We need the rotating iron of a small exciter generator, which sits on the main shaft and turns at 1,500 rpm.

Its shaft seat is 60.06 in diameter, with a key 18 wide whose top lies 34 from the axis. Two insulated leads run past it along the shaft, at radius 42, opposite each other and one of them 45 degrees from the key; each needs a passage of 8. Around it stand eight fixed poles, 40 long, with a bore of 171.6.

It carries a three-phase winding of 84 turns a phase, each turn two 1.25 wires, inserted from outside. The bare iron must be insulated from the wires. Ambient is warm air with some dust. Yearly need: 400.

Eight poles at 1,500 rpm make 100 Hz, so the iron is laminated: 80 sheets of 0.5 mm M400-50A, stamped, interlocked and ground in the bore for a press fit of 0.06.

The outside is 170, which leaves an air gap of 0.8, and the length matches the poles' 40. One slot per pole and phase gives 24 slots. Each is 7.4 wide and 20 deep, from radius 62 to 82, and holds 42 wires: 52 mm² of copper in 146. The rest is for enamel, the epoxy coat on the iron, varnish and a slot wedge. A mouth 2.5 wide lets in one wire at a time, and would let it out again at speed. So a strip of glass laminate, 5 wide and 1 thick, is slid in under the lips of each slot before varnishing. The lips, 3 thick, hold this wedge, and with it the wires, against centrifugal force.

The keyway is 18 wide with its floor at 34.4, so the key never bears on its top. Two 8 mm holes at radius 42 pass the leads, with 16 of iron left below the slots.

The part in CadQuery (millimetres):

```python
"""Exciter armature."""

import cadquery as cq

EXCITER_SEAT = 60
EXCITER_L = 40
EXCITER_D = 170
EXCITER_SLOTS = 24
EXCITER_SLOT_W, EXCITER_SLOT_R = 7.4, (62, 82)
FIELD_LEAD_R = 42

KEYS = {"Exciter key": (EXCITER_SEAT, 18, 11, 7)}  # DIN 6885 A: seat, width, height, depth in the shaft


def keyway_size(name):
    """Width of the keyway in a hub, and its floor's distance from the axis."""
    seat, width, height, depth = KEYS[name]
    return width, seat / 2 - depth + height + 0.4


floor, roof = EXCITER_SLOT_R
slot = (
    cq.Workplane("XY")
    .box(roof - floor, EXCITER_SLOT_W, EXCITER_L, centered=(True, True, False))
    .edges("|Z")
    .fillet(1.5)
    .val()
)
key_width, key_floor = keyway_size("Exciter key")

result = (
    cq.Workplane("XY")
    .circle(EXCITER_D / 2)
    .circle(EXCITER_SEAT / 2)
    .extrude(EXCITER_L)
    .polarArray((floor + roof) / 2, 0, 360, EXCITER_SLOTS)
    .eachpoint(lambda loc: slot.moved(loc), combine="cut")
    .polarArray(EXCITER_D / 2, 0, 360, EXCITER_SLOTS)
    .rect(8, 2.5)
    .cutBlind(EXCITER_L)
    .pushPoints([(0, key_floor / 2)])
    .rect(key_width, key_floor)
    .cutBlind(EXCITER_L)
    .polarArray(FIELD_LEAD_R, 45, 360, 2)
    .circle(8 / 2)
    .cutBlind(EXCITER_L)
)
```
